Four rods pass the plunger's downward push to a plate that strips tips off a pipetting head; a spring on each lifts the plate again. That is 1,200 rods a year.

Heights count from the stripper plate's top face in its upper position, along the rod:
- Stripper plate: M3 thread, 7.5 deep.
- Polymer bush: bore 4, from 0 to 6.
- Fixed deck: 4.3 hole from 34.5, widening to a 6.5 pocket from 37 to 49.5.
- Spring: 6 outside, 4.8 inside, 25 long when free. It stands on the pocket's floor at 37 and must be held at 58.
- Plunger's face at rest: 60.5. It must move 0.5 before it touches the rod.

The rod travels 10.5 down. It carries 135 N, or 380 N if the tips jam. It goes in from above, through the spring, with the stripper already in place.

The rod has to be a guide, a strut and a spring seat, and all three are round, so it is turned from 303 stainless and ground where it slides.

The shank is 3.9, which runs in the 4 mm bush and passes inside the spring. A head 6 across and 2 high holds the spring at 58 and ends at 60, leaving the 0.5 mm of free motion. At full travel the head sinks into the 6.5 pocket and ends level with the deck.

The push goes through the shoulder, not the thread: 135 N on a ring from 3 to 3.9 is 28 MPa, and 78 MPa if jammed, which an aluminium plate would bear. A 1 mm relief behind the M3 thread lets the shoulder seat fully.

Thread and relief are 6 long together, so the thread catches while the head is still 2 mm above the free spring. A 2 mm hexagon socket in the head turns it from above.

The model, in FreeCAD:

```python
"""Push rod. Its origin is the shoulder that stands on the stripper. Heights (_H) count from the pipetting head's lower edge, 10 below that shoulder."""

import math
import FreeCAD as App
import Part
from FreeCAD import Vector

RUN_OUT = 1
LEAD_IN = 0.3
RELIEF_W = 1
STROKE, OVERTRAVEL, LOST_MOTION = 56, 11, 0.5  # from zero volume to the two hard stops; 4.91 uL a mm: 275 uL
MOUTH_H = -10.5
PISTON_D, PISTON_END_H = 2.5, MOUTH_H + OVERTRAVEL  # at zero volume; even on the lower stop no piston leaves its barrel
BARREL_TOP_H = math.ceil(PISTON_END_H + STROKE + PISTON_D / 2)  # on the upper stop the O-ring is still on the piston's shank
SEAL_TOP_H = BARREL_TOP_H + 1.5
GUIDE_H = 10
KEEPER_H = SEAL_TOP_H + OVERTRAVEL
PIN_THREAD_L = 6
PIN_SOCKET = 2
PIN_RELIEF_D = 2.3
ROD_D = 3.9
ROD_L, ROD_HEAD_D, ROD_HEAD_T = KEEPER_H - LOST_MOTION - GUIDE_H, 6, 2


def hole(d, z, depth):
    return Part.makeCylinder(d / 2, depth, Vector(0, 0, z - depth))


def section(*points):
    """Half the section of a round piece, as (diameter, z)."""
    corners = [Vector(d / 2, 0, z) for d, z in points]
    return Part.Face(Part.makePolygon(corners + corners[:1]))


def key_socket(af, z, depth):
    r = af / 2 / math.cos(math.pi / 6)
    corners = [Vector(r * math.cos(i * math.pi / 3), r * math.sin(i * math.pi / 3), z - depth) for i in range(6)]
    return Part.Face(Part.makePolygon(corners + corners[:1])).extrude(Vector(0, 0, depth))


neck = ROD_L - ROD_HEAD_T
rod = section((0, -PIN_THREAD_L), (3 - 2 * LEAD_IN, -PIN_THREAD_L), (3, LEAD_IN - PIN_THREAD_L), (3, -RELIEF_W), (PIN_RELIEF_D, -RELIEF_W), (PIN_RELIEF_D, 0),
              (ROD_D, 0), (ROD_D, neck), (ROD_HEAD_D, neck), (ROD_HEAD_D, ROD_L - LEAD_IN), (ROD_HEAD_D - 2 * LEAD_IN, ROD_L), (0, ROD_L)).revolve(Vector(0, 0, 0), Vector(0, 0, 1), 360)
rod = rod.cut(key_socket(PIN_SOCKET, ROD_L, PIN_SOCKET))
rod = rod.cut(hole(PIN_SOCKET, ROD_L, PIN_SOCKET + RUN_OUT)).removeSplitter()

result = rod
Part.show(result)
```
